A 5.5 kW motor is built into our grinding spindle, and its heat must not reach the bearings. You are designing the sleeve between its stator and the spindle housing, through which cooling water runs.

Measured upward from the ledge the sleeve stands on:

- Housing bore 150 mm; the ledge leaves 144 mm open. A cap presses on the sleeve at 151 mm.
- Stator: 130 mm outside, from 27 to 129 mm, bonded in from above. Its windings, 124 mm across, reach from 7 to 149 mm.
- Water enters through the housing wall at 28 mm and leaves at 120 mm, on the opposite side. Both holes are 5 mm.

Expect 0.8 kW of heat and 4 l/min of water at 20 °C. The water should warm by no more than 4 K, and not a drop may reach the windings. Two spindles a machine, 80 sleeves a year.

At 4 l/min, 0.8 kW warms the water by 0.8 / (0.067 × 4.19) = 2.9 K, so the flow is enough if it passes the whole stator.

A helix would have to be cut like a coarse thread. Five plain ring grooves can be turned in the same holding as the outside and the stator's seat. They are 14 mm wide, 5 mm deep and 23 mm apart, the first and last level with the water holes. A milled flat joins each groove to the next, on alternate sides. The water splits round both halves, meets, crosses and splits again. It ends opposite its inlet, as the housing asks.

That holds only while the lowest flat stands opposite the inlet. Put in half a turn wrong, the sleeve lets the water bypass the first and last grooves, and once it is down in the bore its flats are hidden. A dimple in its top face, 2 mm across and 0.5 mm deep, right above the lowest flat, shows which way it stands. The fitter sets that mark to the outlet's side before the cap goes on.

5 mm of metal remain between water and stator. An O-ring 10 mm from the bottom and another 11 mm from the top keep the water in. Below the stator the bore narrows to 126 mm. That makes a 2 mm ledge for the stator to sit on and still clears the windings. Stainless 304 does not rust in the cooling water.

CAD program (OpenSCAD, mm):

```openscad
// Cooling jacket. Heights are from the grinding wheel's face; the ledge that the sleeve stands on is at z = 345.

$fn = 180;

JACKET_SEAL = [145, 3];
GROOVE_WIDE = 1.2;
REGISTER = 4;
SPINDLE_TOP = 500;
STATOR = 130;
STATOR_Z = [372, 474];
JACKET = 150;
JACKET_Z = [345, SPINDLE_TOP - REGISTER];
JACKET_SEALS_Z = [355, 485];
WATER_WAY = [140, 14];
WATER_WAYS_Z = [for (k = [0:4]) 373 + 23 * k];
MARK = [2, 0.5];  // diameter, depth

module ring(inside, outside, z, wide) {
    rotate_extrude()
        translate([inside / 2, z - wide / 2])
            square([(outside - inside) / 2, wide]);
}

module seal_groove(seal, z) {
    inside = seal[0];
    cord = seal[1];
    ring(inside, inside + 2 * cord, z, GROOVE_WIDE * cord);
}

module sleeve() {
    r = JACKET / 2 - 0.03;
    bore = STATOR / 2;
    low = JACKET_Z[0];
    high = JACKET_Z[1];
    rotate_extrude()
        polygon([
            [bore - 2, low + 0.5], [bore - 1.5, low],
            [r - 1, low], [r, low + 1],
            [r, high - 0.5], [r - 0.5, high],
            [bore + 1, high], [bore, high - 1],
            [bore, STATOR_Z[0]], [bore - 2, STATOR_Z[0]]
        ]);
}

module cooling_jacket() {
    root = WATER_WAY[0];
    wide = WATER_WAY[1];
    difference() {
        sleeve();
        for (z = JACKET_SEALS_Z)
            seal_groove(JACKET_SEAL, z);
        for (z = WATER_WAYS_Z)
            ring(root, JACKET, z, wide);
        // the water crosses to the next groove on alternate sides
        for (k = [0:len(WATER_WAYS_Z) - 2])
            translate([k % 2 == 0 ? root / 2 : -JACKET, -JACKET / 2, WATER_WAYS_Z[k]])
                cube([JACKET - root / 2, JACKET, WATER_WAYS_Z[k + 1] - WATER_WAYS_Z[k]]);
        // a dimple right above the lowest flat; it is set to the outlet's side
        translate([(STATOR + JACKET) / 4, 0, JACKET_Z[1] - MARK[1]])
            cylinder(d = MARK[0], h = 2 * MARK[1]);
    }
}

cooling_jacket();
```
